At the back of a cleaning robot one post holds up the lid's hinges and the strap by which people drag the machine when it is dead. Its front face is at y 281. Dimensions are in mm, x from the centreline and z from the ground.

It stands on a steel deck (top at z 204.5) and carries the rear of a steel ring whose underside is at z 488.7. Two hinges sit on its rear face with M4 screws at x ±49 and ±75, z 476, and put up to 10 N m into it. The strap has M5 screws at x ±55, z 440, and may be pulled rearward with 300 N. A small sensor takes M3 screws at x ±19, z 250, on the front. A water tank stands 11 in front, so nuts can't be reached. It sits indoors and may get splashed. 2,000 a year.

The strap sets the size. If the ring at the top gave no help, 300 N at 235 mm above the deck would bend the post with 71 N m. A plate 250 mm wide and 4.76 mm thick then sees 75 MPa at its foot, about a third of what S235 bears. With the ring welded on it sees less.

The bending falls toward the top, so the plate tapers from 250 mm wide at z 230 to 176 mm at z 440. Above that it stays parallel, wide enough for the outer hinge screws at x ±75 with 11 mm of metal beside them.

Nuts are out of reach, so every hole is tapped in the plate. At 4.76 mm, M5 gets about six turns and M4 nearly seven. The piece is laser cut, flat, tapped in a jig, then welded and powder coated with the frame. Plugs keep the powder out of the threads, or the screws wouldn't go in.

The part in CadQuery (millimetres):

```python
"""Rear upright."""

import cadquery as cq

SIDES = (-1, 1)
T30 = 3.04
T48 = 4.76
WALL = 3.5
SHELL_TOP = 497
DECK_Z = 201.5
DECK_TOP = DECK_Z + T30
UPRIGHT_Y = 281
FRAME_Z = SHELL_TOP - WALL - T48  # underside of the top frame
HINGE_X = 62
HINGE_PITCH = 26
HINGE_SCREW_X = [s * HINGE_X + k * HINGE_PITCH / 2 for s in SIDES for k in SIDES]
HANDLE_PITCH = 110
PUSH_Z = 440
PUSH_SCREWS = [(s * HANDLE_PITCH / 2, PUSH_Z) for s in SIDES]

UPRIGHT_HALF, HINGE_SCREW_Z = 88, 476
LEVEL_SENSOR_PITCH, LEVEL_SENSOR_Z = 38, 250
LEVEL_SENSOR_SCREWS = [(s * LEVEL_SENSOR_PITCH / 2, LEVEL_SENSOR_Z) for s in SIDES]


def mirrored(half):
    """An outline from its right half."""
    return half + [(-x, z) for x, z in half[::-1]]


def corners(z):
    """Selects the upright's corner edges at height z."""
    return cq.selectors.BoxSelector((-130, UPRIGHT_Y, z - 1), (130, UPRIGHT_Y + T48, z + 1))


HINGE_SCREWS = [(x, HINGE_SCREW_Z) for x in HINGE_SCREW_X]

plate = (
    cq.Workplane("XZ", origin=(0, UPRIGHT_Y, 0))
    .polyline(mirrored([(125, DECK_TOP), (125, 230), (UPRIGHT_HALF, 440), (UPRIGHT_HALF, FRAME_Z)]))
    .close()
    .extrude(-T48)
    .edges("|Y").edges(corners(230)).fillet(10)
    .edges("|Y").edges(corners(440)).fillet(30)
)

plate = (
    plate.faces("<Y").workplane(origin=(0, UPRIGHT_Y, 0))
    .pushPoints(HINGE_SCREWS).hole(4)
    .pushPoints(PUSH_SCREWS).hole(5)
    .pushPoints(LEVEL_SENSOR_SCREWS).hole(3)
)

result = plate
```
